This is the moving plate of a spring-applied brake. Springs push it against a friction disc; a magnet pulls it back 0.2 mm.

Everything is centred on the shaft, which is 18.6 mm thick here. The magnet's poles are two flat rings, 21 to 37 and 52 to 68 mm in diameter. Six springs of 43.6 N, 5 mm across, press at a radius of 30 mm, every 60° from 0°. The disc's lining on the other side runs from 40 to 53 mm. Three fixed posts, 5 mm thick, at 29.5 mm and 30°, 150° and 270°, must stop the plate from turning under 1.85 N m while it slides.

The flux that balances the springs is 0.55 mWb. The posts are cut to suit your thickness, but it must hold to 0.02 mm, as it sets the gap. Dry, dusty, 30,000 a year.

The plate covers both poles, so it is a ring of 68 mm with a 21 mm bore. Low-carbon DC01 carries flux well and blanks cleanly. The flux crosses radially from the inner pole, and the tightest section is at its edge: 2π × 18.5 × 4.8 = 558 mm². At 0.55 mWb that is 1.0 T, well below saturation, so 4.8 mm is thick enough.

The posts run in three slots, 5.15 mm wide and open to the rim. Closed holes would leave only 1.9 mm of metal outside them, too narrow to blank in plate of this thickness. Each post takes 1.85 / (3 × 0.0295) = 21 N, and 0.075 mm a side lets the plate slide.

The springs press on the plain face, so the plate needs no pockets. Both faces are ground after blanking, for flatness and the 0.02 mm, and stay bare. A coating would add to the thickness, and would rub off on the lining and upset its friction. The plate runs dry, so it needs only to be washed free of oil and kept in rust-inhibiting paper until it is built in.

The model, in CadQuery:

```python
"""Brake armature."""

import cadquery as cq

BRAKE_D = 68
BRAKE_BORE = 21
BRAKE_CIRCLE_R = 29.5
POST_START = 30
POST_D = 5
POST_PLAY = 0.15
ARMATURE_T = 4.8


# forks that ride on the posts
forks = (
    cq.Workplane("XY")
    .polarArray(BRAKE_CIRCLE_R + POST_D, POST_START, 360, 3)
    .slot2D(2 * POST_D + POST_D + POST_PLAY, POST_D + POST_PLAY)
    .extrude(ARMATURE_T)
)

armature = (
    cq.Workplane("XY")
    .circle(BRAKE_D / 2)
    .circle(BRAKE_BORE / 2)
    .extrude(ARMATURE_T)
    .cut(forks)
)

result = armature
```
